Two servos, motor ends facing, form the thigh or upper arm of a walking robot, and this part ties their undersides together. Their axes are 60.5 mm apart. Each case, 19 mm wide, leans 12° from the line between the axes, both to the same side. Each underside has pilots for 2 mm screws at 8 and 23 mm from its axis, 7 mm either side of its centreline. Round each axis stands a boss 9 mm across and 1.2 mm high, and a joint bracket swings 4.7 mm off the underside. A servo can stall at 0.9 N·m. A cable clip with an M2 screw belongs midway, near the edge on the side to which the limb bows. 4,000 a year, indoors.

Everything to be joined lies in one plane, so a flat plate is enough: 5052 sheet, 1.2 mm, laser-cut, with one tapped hole. It follows the two leaning cases as a shallow V, 20 mm wide.

All eight pilots are used, since the swinging bracket leaves room: plate and screw heads take 2.4 of the 4.7 mm. The plate ends 5 mm from each axis, 0.5 mm clear of the boss.

Stall torque bends the plate in its own plane. If it carried all 0.9 N·m alone, the section through a pair of 2.2 mm holes would see 900 × 10 / 539 = 17 MPa, far below the yield of this alloy. Thickness is therefore set by handling and by the thread, not by strength.

The M2 clip hole is tapped straight into the sheet, 11.5 mm off the line between the axes. Three turns are enough for a clip that only guides leads.

CAD program (build123d, mm):

```python
"""Long limb plate."""

import math
from functools import cache
from build123d import *

MOUNT_NEAR, MOUNT_FAR, MOUNT_Y = 8, 23, 7  # pilot holes in top and bottom
BLACK = 1.2
CLEAR = 2.2
TAPPED = 2  # only the cable clips are screwed into the bare sheet
YOKE_W = 20
LIMB, LIMB_BEND = 60.5, 12  # thigh and upper arm: between the axes, and each servo's lean from that line
LIMB_CLIP = 5


def sin(angle):
    return math.sin(math.radians(angle))


def cos(angle):
    return math.cos(math.radians(angle))


def tan(angle):
    return math.tan(math.radians(angle))


def turned(point, angle, about=(0, 0)):
    """A point given from `about`, turned round it; a corner radius is kept."""
    u, v = point[:2]
    return (about[0] + u * cos(angle) - v * sin(angle), about[1] + u * sin(angle) + v * cos(angle), *point[2:])


def outline(points, plane=Plane.XY, holes=()):
    """A sketch through corners (u, v) or (u, v, radius), less holes (diameter, places)."""
    with BuildSketch(plane) as sketch:
        Polygon(*[p[:2] for p in points], align=None)
        for u, v, *radius in points:
            if radius:
                fillet(sketch.vertices().sort_by_distance((u, v, 0))[0], radius[0])
        for d, places in holes:
            with Locations(*places):
                Circle(d / 2, mode=Mode.SUBTRACT)
    return sketch.sketch


FAR_MOUNTS = [(MOUNT_FAR, k * MOUNT_Y) for k in (1, -1)]
NEAR_MOUNTS = [(MOUNT_NEAR, k * MOUNT_Y) for k in (1, -1)]
LONG_END = MOUNT_NEAR - 3


def limb_plate(end, mounts, clips):
    """Joins two servos end to end. The axes lie at x = +-LIMB / 2, and the limb bows toward +Y."""
    on_servo = lambda u, v, *r: turned((u, v, *r), LIMB_BEND, (-LIMB / 2, 0))
    rise = lambda v: LIMB / 2 * tan(LIMB_BEND) + v / cos(LIMB_BEND)
    edge = YOKE_W / 2
    left = [on_servo(end, -edge, 2.5), on_servo(end, edge, 2.5)]
    plan = [*left, (0, rise(edge), 20), *[(-u, v, r) for u, v, r in left[::-1]], (0, rise(-edge), 5)]
    screws = [(k * u, v) for u, v in (on_servo(*p) for p in mounts) for k in (1, -1)]
    with BuildPart() as plate:
        extrude(outline(plan, holes=[(CLEAR, screws)] + [(TAPPED, [(0, rise(v))]) for v in clips]), amount=BLACK)
    return plate.part


@cache
def make_long_limb_plate():
    return limb_plate(LONG_END, FAR_MOUNTS + NEAR_MOUNTS, [LIMB_CLIP])


result = make_long_limb_plate()
```
